One of two brackets that hang a 3.8 kg monitor on a robot's masts, and carry the front of its camera plate. This is the robot's right one; two a year.

Distances in mm: out from the centre plane, y rearwards from the wheels' centre, z above the ground.

- Mast: 20 x 20, outer face 92 out, centred at y -65. M5 bolts from outside at z 910 and 1075. Up to z 850 the body's side plate lies on the same face.
- The monitor's back leans back 16 degrees. M4 holes, 50 out, at (y -201.5, z 1045) and (-229, 949).
- Camera plate: underside at z 1185, M5 screw from above, 70 out at y -143.
- Two M5 posts for the cheek cover stand on the outer side at (-46, 885) and (-150, 1113).
- The eye's two cables cross sideways at (-135, 985), through 90 x 80.
- Bumps reach 3 g: 56 N from its half of the monitor.

Three neighbours lie in three planes: the leaning monitor, the upright mast and the level camera plate. One sheet of 3 mm aluminium 5052 with two bends reaches all of them, so nothing has to be adjusted at a joint.

The web lies on the monitor's back, from 30 to 95 mm out. Its outer edge turns rearwards into a wing that lies on the mast's outer face and ends 32 mm behind the mast's centre. The top of the web turns back into a flange, 52 mm wide, under the camera plate.

The wing is deep, from z 855 upwards, so its two mast bolts stand 165 mm apart and the monitor cannot nod. The cables' 90 x 80 mm way lies in its middle, clear of both bolts. Self-clinching nuts take the posts and the camera plate's screw, since their backs are out of reach later. The bracket is laser-cut, bent and anodised.

The model, in FreeCAD:

```python
"""Right head bracket."""

import FreeCAD as App
import Part
from FreeCAD import Vector
from math import cos, radians, sin, tan

profile_w, frame_x, side_t = 20, 82, 3
frame_out = frame_x + profile_w / 2
mast_y = -65
tongue_z = 850
lean = 16
face_y = -220
face_z = 1144
screen_drop = 140
monitor_t = 45
crown_z = 1185
crown_t = 6
head_t = 3
crown_top = crown_z + crown_t
wing_hole_y, wing_hole_z = -135, 985
CLEAR = {4: 4.5, 5: 5.5}
CLINCH = {5: 6.4}  # holes for self-clinching nuts
X, Z = Vector(1, 0, 0), Vector(0, 0, 1)
PAIR = (1, -1)


def yz(point):
    return point.y, point.z


face = App.Placement(Vector(0, face_y, face_z), App.Rotation(X, 90 - lean))  # y up the face, z out of it
ON_WALL = App.Placement(Vector(0, 0, 0), App.Rotation(Vector(1, 1, 1), 120))  # x along Y, y along Z, z along X
head_nodes, head_bolt_nodes = [(mast_y, 1075)], [(mast_y, 910)]
head_screws, head_bolts = ([Vector(frame_out + side_t, *node) for node in nodes]
    for nodes in (head_nodes, head_bolt_nodes))
vesa_screws = [face.multVec(Vector(50, b * 50 - screen_drop, -monitor_t - head_t)) for b in PAIR]  # VESA 100
flange_screws = [Vector(70, -143, crown_top)]
cheek_posts = [Vector(frame_out + head_t, y, z) for y, z in ((-46, 885), (-150, 1113))]


def holes(points, out, d, depth=12, above=1):
    """Plain holes from each point, against the direction out."""
    return [Part.makeCylinder(d / 2, depth + above, point + out * above, out * -1) for point in points]


def cable_way(length, width, t):
    """An upright slot through the wing."""
    r, h = width / 2, (length - width) / 2
    wire = Part.Wire([
        Part.makeLine(Vector(r, -h, 0), Vector(r, h, 0)),
        Part.Arc(Vector(r, h, 0), Vector(0, h + r, 0), Vector(-r, h, 0)).toShape(),
        Part.makeLine(Vector(-r, h, 0), Vector(-r, -h, 0)),
        Part.Arc(Vector(-r, -h, 0), Vector(0, -h - r, 0), Vector(r, -h, 0)).toShape(),
    ])
    x = frame_out + head_t
    place = App.Placement(Vector(0, wing_hole_y, wing_hole_z), App.Rotation()) * ON_WALL
    return prism(Part.Face(wire), place, x - t - 1, x + 1)


def outline(*corners):
    """A closed outline through (u, v) or (u, v, radius) corners."""
    points = [Vector(corner[0], corner[1], 0) for corner in corners]
    runs = []
    for i, corner in enumerate(corners):
        p = points[i]
        if len(corner) == 2:
            runs.append([p])
            continue
        r = corner[2]
        before = (points[i - 1] - p).normalize()
        after = (points[(i + 1) % len(points)] - p).normalize()
        half = before.getAngle(after) / 2
        middle = p + (before + after).normalize() * (r / sin(half) - r)
        runs.append([p + before * (r / tan(half)), middle, p + after * (r / tan(half))])
    edges = []
    for i, run in enumerate(runs):
        edges.append(Part.makeLine(runs[i - 1][-1], run[0]))
        if len(run) == 3:
            edges.append(Part.Arc(*run).toShape())
    return Part.Face(Part.Wire(edges))


def prism(shape, place, start, end):
    """A flat outline at a place, extruded between two distances from it."""
    solid = shape.translated(Z * start).extrude(Z * (end - start))
    return solid.transformed(place.toMatrix())


def face_line_y(z, inset=0):
    return face_y + (z - face_z) * tan(radians(lean)) + inset / cos(radians(lean))


def make_left_head_bracket():
    """Its web carries the monitor, its wing reaches back to the mast, and its top flange carries the camera plate."""
    x, t, web, edge = frame_out + head_t, head_t, -monitor_t, 30
    section = outline((edge, web), (x, web, 2 * t), (x, web - 260), (x - t, web - 260), (x - t, web - t, t), (edge, web - t))
    bracket = prism(section, face * App.Placement(Vector(0, 0, 0), App.Rotation(X, 90)), 0, 250)
    side = outline((-300, tongue_z + 5), (mast_y + 32, tongue_z + 5, 8), (mast_y + 32, crown_z), (-300, crown_z))
    bracket = bracket.common(prism(side, ON_WALL, -x - 1, x + 1))
    front, rear = yz(face.multVec(Vector(0, -1, web))), yz(face.multVec(Vector(0, -1, web - t)))
    flange = outline(front, (face_line_y(crown_z, monitor_t), crown_z, 2 * t), (-128, crown_z), (-128, crown_z - t),
        (face_line_y(crown_z - t, monitor_t + t), crown_z - t, t), rear)
    bracket = bracket.fuse(prism(flange, ON_WALL, edge, frame_x)).removeSplitter()
    cuts = holes(vesa_screws, face.Rotation.multVec(Vector(0, 0, -1)), CLEAR[4])
    cuts += holes(head_screws + head_bolts, X, CLEAR[5])
    cuts.append(cable_way(90, 80, head_t))
    cuts += holes(cheek_posts, X, CLINCH[5]) + holes(flange_screws, Z, CLINCH[5])
    return bracket.cut(cuts)


part = make_left_head_bracket()

result = part.mirror(Vector(0, 0, 0), X)
Part.show(result)
```
